Each track of a small crawler is driven by a shaft that leaves the hull through its side. Design the housing that carries this shaft's bearings. Distances run outward from the gearbox face, in mm.

- Gearbox: spigot 46.95 diameter, 3 long; four M5 threads on a 70 circle, at 45° to the level.
- Hull side: steel, from 36 to 39. The screws come from outside it.
- Shaft: 25 diameter, with a 30 collar from 15 to 47; a 6005 bearing (25 x 47 x 12) sits against each end of the collar.
- Lip seal 25 x 37 x 7 outside the bearings.
- Sprocket: a recess of 92 diameter from 55 to its hub at 69, turning with the shaft.
- The outer bearing carries up to 2.4 kN.
- Mud and water outside; 300 a year.

The outer bearing sits at 47 to 59, beyond the hull side, so the housing needs a nose that reaches into the sprocket's recess. The nose is 56 in diameter and ends at 68, 1 mm short of the turning hub.

Both bearings share one straight bore of 47.02, made in one pass, so they can't be out of line. The outer rings slide in it between the gearbox spigot and a shoulder at 59.5, with 0.5 mm of end float. The lip seal has its own 37 mm seat beyond the shoulder.

The nose wall is 4.5 mm. The bearing presses with 2,400 / (47 × 12) = 4.3 MPa, which is little for 6061-T6, and aluminium keeps the part light.

Inside the hull the body stays 60 square, 36 long. It is sawn from square bar and turned in a four-jaw chuck. The corners hold four 5.5 mm through holes, so the same screws clamp hull, housing and gearbox. The nose passes the hull side through a 56.4 mm hole, which the body overlaps by only 1.8 mm at its flats. So the body is bedded on the hull side in sealant, and the screws are set in it too, to keep water out of the hull.

CAD program (FreeCAD, mm):

```python
"""Bearing housing."""

import FreeCAD as App
import Part
from FreeCAD import Vector
from math import cos, radians, sin

CLEAR = {3: 3.4, 4: 4.5, 5: 5.5, 6: 6.6, 8: 9}
SLIP = 0.02  # the bearings' outer rings slide in the housing (H7): their seat is drawn this much over size
SPROCKET_X = 158
SPROCKET_RECESS = 14
HULL_IN = 139
DRIVE_FACE_X, DRIVE_PCD, HOUSING_SQUARE = 103, 70, 60
HOUSING_L, HUB_SEAT = HULL_IN - DRIVE_FACE_X, SPROCKET_X + SPROCKET_RECESS - DRIVE_FACE_X
DRIVE_BOLTS = [(DRIVE_PCD / 2 * cos(radians(a)), DRIVE_PCD / 2 * sin(radians(a))) for a in (45, 135, 225, 315)]
DRIVE_BEARING_Z, DRIVE_BEARING_W = (3, 47), 12
DRIVE_FLOAT, LIP_SEAL_W = 0.5, 7  # the pair floats between the gearbox's spigot and the seat's floor: 0.2 to 0.8 with all lengths at their limits
DRIVE_SEAT_END, LIP_SEAL_Z = DRIVE_BEARING_Z[1] + DRIVE_BEARING_W + DRIVE_FLOAT, HUB_SEAT - 1 - LIP_SEAL_W
BEARING_HOUSING = ([(86, 0, HOUSING_L), (56, HOUSING_L, HUB_SEAT - 1)],
                   [(47 + SLIP, 0, DRIVE_SEAT_END), (34, DRIVE_SEAT_END, LIP_SEAL_Z), (37, LIP_SEAL_Z, HUB_SEAT - 1)])


def contour(steps, inside=False, edge=0.4):
    """Points (radius, z) along turned steps; every corner that a turning tool passes is broken by edge."""
    sign = -1 if inside else 1
    points = [(d / 2, z) for d, a, b in steps for z in (a, b)]
    ends = [(points[0][0] - 9 * sign, points[0][1]), *points, (points[-1][0] - 9 * sign, points[-1][1])]
    broken = []
    for k, (r, z) in enumerate(points):
        (r0, z0), (r1, z1) = ends[k], ends[k + 2]
        rising = z0 == z and r1 == r and sign * (r - r0) > 0 and all(sign * (r0 - p[0]) >= 0 for p in points[:k])
        falling = z1 == z and r0 == r and sign * (r - r1) > 0 and all(sign * (r1 - p[0]) >= 0 for p in points[k + 1:])
        if rising and abs(r - r0) > edge + 0.1:
            broken += [(r - sign * edge, z), (r, z + edge)]
        elif falling and abs(r - r1) > edge + 0.1:
            broken += [(r, z - edge), (r - sign * edge, z)]
        else:
            broken.append((r, z))
    return broken


def turned(outside, inside, edge=0.4):
    """The half section of a turned piece, in the XZ plane."""
    corners = contour(outside, False, edge) + contour(inside, True, edge)[::-1]
    points = [Vector(r, 0, z) for r, z in corners]
    return Part.Face(Part.makePolygon(points + points[:1]))


def holes(shape, d, spots):
    """Round holes through the shape."""
    return shape.cut([Part.makeCylinder(d / 2, HUB_SEAT + 2, Vector(x, y, -1)) for x, y in spots])


housing = turned(*BEARING_HOUSING).revolve(Vector(0, 0, 0), Vector(0, 0, 1), 360)
square = Part.makeBox(HOUSING_SQUARE, HOUSING_SQUARE, HUB_SEAT, Vector(-HOUSING_SQUARE / 2, -HOUSING_SQUARE / 2, 0))
housing = housing.common(square)
housing = holes(housing, CLEAR[5], DRIVE_BOLTS)

result = housing.removeSplitter()
Part.show(result)
```
